We want a washable wiping pad for the wet plate under a robot's water tank. Dimensions run from the machine's centre, x forward, and from the floor upward.

The plate's flat underside is 3.5 above the floor. It is bounded by y ±101 and, at the rear, by an arc of radius 136 about the machine's centre. From x −74.7 forward it ramps up at 25°, to a height of 9 at x −62.9. Another part begins at x −58.5. Hook and loop patches, 40 × 20, lie flush in the plate at x −100, y 0 and ±50, with a strip 160 × 7 on the ramp; their hook halves are glued to the plate, and their loop halves are sewn to the pad. Water drips out at x −86, y ±25 and ±75, and must spread over the whole width.

The floor presses the pad with 4 to 8 N while the machine drives forward over tile joints and rug edges. It must not roll under. One comes with each robot: 60,000 a year.

Rolling under starts at a cut front edge that touches the floor. I therefore let the cloth follow the ramp: a flap 10.7 long is folded up by 25°, and its lower front edge ends about 5 above the floor, so it rides onto joints and rug edges.

Microfibre soaks up the drips and spreads them sideways. It is 4 thick over a gap of 3.5, so the floor always squeezes it a little, and the plate's face stays in touch with it at the drip holes.

The outline follows the plate with 1.5 to spare at the sides and round the rear arc, so the plate's hard edge stays covered. At the front it ends more than 2 short of the next part.

It is die-cut flat, in one stroke. The flap is then set over a hot form with an inside radius of 5, so it keeps its angle and doesn't pull on the ramp's strip. The loop halves are sewn on; the model leaves them out.

The model, in build123d:

```python
"""Mop cloth."""

import math
from build123d import *

DRAFT = 0.6  # degrees
R = 165
CREASE = 138
TANK_X = -59.9
MOP_Z, CLOTH_T = 3.5, 4  # the plate's height over the floor, and the cloth's thickness; the floor squeezes the cloth against the plate with 4 to 8 N
MOP_NOSE, MOP_RAMP, CLOTH_BEND = (TANK_X - 3, 9), 25, 5  # the plate's front is a ramp, and the cloth follows it
RAMP_X = MOP_NOSE[0] - (MOP_NOSE[1] - MOP_Z) / math.tan(math.radians(MOP_RAMP))


def rect(x0, x1, y0, y1, r=0):
    with BuildSketch() as sketch:
        with Locations(((x0 + x1) / 2, (y0 + y1) / 2)):
            RectangleRounded(abs(x1 - x0), abs(y1 - y0), r) if r else Rectangle(abs(x1 - x0), abs(y1 - y0))
    return sketch.sketch


def disc(r, *at):
    with BuildSketch() as sketch:
        with Locations(*(at or [(0, 0)])):
            Circle(r)
    return sketch.sketch


def polygon(*points, r=0):
    area = sum(a[0] * b[1] - b[0] * a[1] for a, b in zip(points, points[1:] + points[:1]))
    with BuildSketch() as sketch:
        Polygon(*(points if area > 0 else points[::-1]), align=None)
        if r:
            fillet(sketch.vertices(), r)
    return sketch.sketch


def mirrored(points):
    """A side's corners, and the other side's on the way back."""
    return [*points, *((x, -y) for x, y in points[::-1])]


def prism(sketch, z0, z1, angle=DRAFT, on=Plane.XY):
    """The sketch extruded from z0 to z1 of a plane; its walls close in by the draft angle on the way."""
    neutral, solids = Plane(origin=(0, 0, z0), z_dir=(0, 0, z1 - z0)), []
    for face in sketch.faces():
        solid = Solid.extrude(face.moved(Pos(0, 0, z0)), (0, 0, z1 - z0))
        if angle:
            solid = solid.draft([f for f in solid.faces() if abs(f.normal_at().Z) < 0.5], neutral, angle)
        solids.append(solid.moved(on.location))
    return Part(solids)


def pad(sketch, z0, z1, angle=DRAFT, on=Plane.XY):
    add(prism(sketch, z0, z1, angle, on))


def mop_outline(by=0):
    return polygon(*mirrored([(MOP_NOSE[0] + by, 101 + by), (-R, 101 + by)])) & disc(CREASE - 2 + by)


def cloth_fold():
    """Where the cloth's bend starts, and the length of its flap on the ramp."""
    slope = math.radians(MOP_RAMP)
    tangent = CLOTH_BEND * math.tan(slope / 2)
    return RAMP_X + (CLOTH_T - MOP_Z) / math.tan(slope) - tangent, (MOP_NOSE[1] - CLOTH_T) / math.sin(slope) - tangent


(start, flap), flat = cloth_fold(), mop_outline(1.5)
half, axis = flat.bounding_box().max.Y, Axis((start, 0, CLOTH_T + CLOTH_BEND), (0, -1, 0))
with BuildPart() as cloth:
    pad(flat & rect(-R, start, -R, R), 0, CLOTH_T, 0)
    revolve(Plane.YZ.offset(start) * rect(-half, half, 0, CLOTH_T), axis, MOP_RAMP)
    add(prism(rect(start, start + flap, -half, half), 0, CLOTH_T, 0).rotate(axis, MOP_RAMP))

result = cloth.part
```
